The brush head of a cleaning robot nods on a cross axis in front of the hull. This part is the fixed half of that joint. Datum: the cross axis, 19 mm ahead of the hull's flat front wall.

- Wall: four M6 threads, at 39 mm to each side, 19 and 37 above the axis.
- Moving half: a block 63.6 mm wide between two plain bushes, 10 × 12 × 15 long, with flanges 18 across and 1 thick on the inside. It turns on 10 mm pins.
- It swings 5 degrees down and 7 up. Its back edges then hit a flat face 11 mm behind the axis, at 22 below and 16 above it.
- Loads: 190 N upward, and 240 N rearward when the head hits a frame.
- Wet, no greasing.
- 200 a year.

Both bushes must line up, so the two ears and the plate between them are one piece, milled from a 6061 block in two set-ups, with the ears reamed in line.

The gap is 66 mm: the block's 63.6, two 1 mm flanges and 0.2 mm of play a side. Each ear is 14 mm thick, the length of bush behind its flange, and 22 high, which leaves 5 mm round the 12 mm bore. Load doesn't set these sizes. Half of 190 N on an 11 mm lever gives under 1 MPa at an ear's root.

The plate is 8 mm thick, so its front face lies 11 mm behind the axis, where the block must stop. It reaches 26 mm below the axis, past the lower stop at 22, and 47 above, past the upper screws. At 94 mm wide it takes all four; the lower washers clear the ears by 2 mm.

The part in CadQuery (millimetres):

```python
"""Pivot lug. Its back lies on z = 0, and y points up; the cross axis runs along x at y = 0, z = 19. The moving half swings between its two ears."""

import cadquery as cq

CLEAR = {3: 3.4, 4: 4.5, 5: 5.5, 6: 6.6}
HULL_FRONT = 258
BEAM_ROWS = (99, 117)
ROLL_Z = 80
FLOAT_Y = 277
FLOAT_BUSH = (10, 12, 15, 18)
LUG_W, LUG_Z, LUG_T, LUG_EAR, LUG_GAP, LUG_SCREW_X = 94, (54, 127), 8, 22, 66, 39
LUG_L = FLOAT_Y - HULL_FRONT + LUG_EAR / 2


def rounded(width, height, radius, thick):
    """A plate on z = 0 with rounded corners."""
    return cq.Workplane("XY").rect(width, height).extrude(thick).edges("|Z").fillet(radius)


low, high = (z - ROLL_Z for z in LUG_Z)
middle = (low + high) / 2

plate = rounded(LUG_W, high - low, 4, LUG_T).translate((0, middle, 0))
ears = rounded(LUG_W, LUG_EAR, 2, LUG_L)
gap = (
    cq.Workplane("XY", origin=(0, middle, LUG_T))
    .rect(LUG_GAP, high - low)
    .extrude(LUG_L - LUG_T)
)
bore = (
    cq.Workplane("YZ", origin=(0, 0, FLOAT_Y - HULL_FRONT))
    .circle(FLOAT_BUSH[1] / 2)
    .extrude(LUG_W / 2, both=True)
)
screws = (
    cq.Workplane("XY")
    .pushPoints([(side * LUG_SCREW_X, z - ROLL_Z) for side in (1, -1) for z in BEAM_ROWS])
    .circle(CLEAR[6] / 2)
    .extrude(LUG_T)
)

result = plate.union(ears).cut(gap).cut(bore).cut(screws)
```
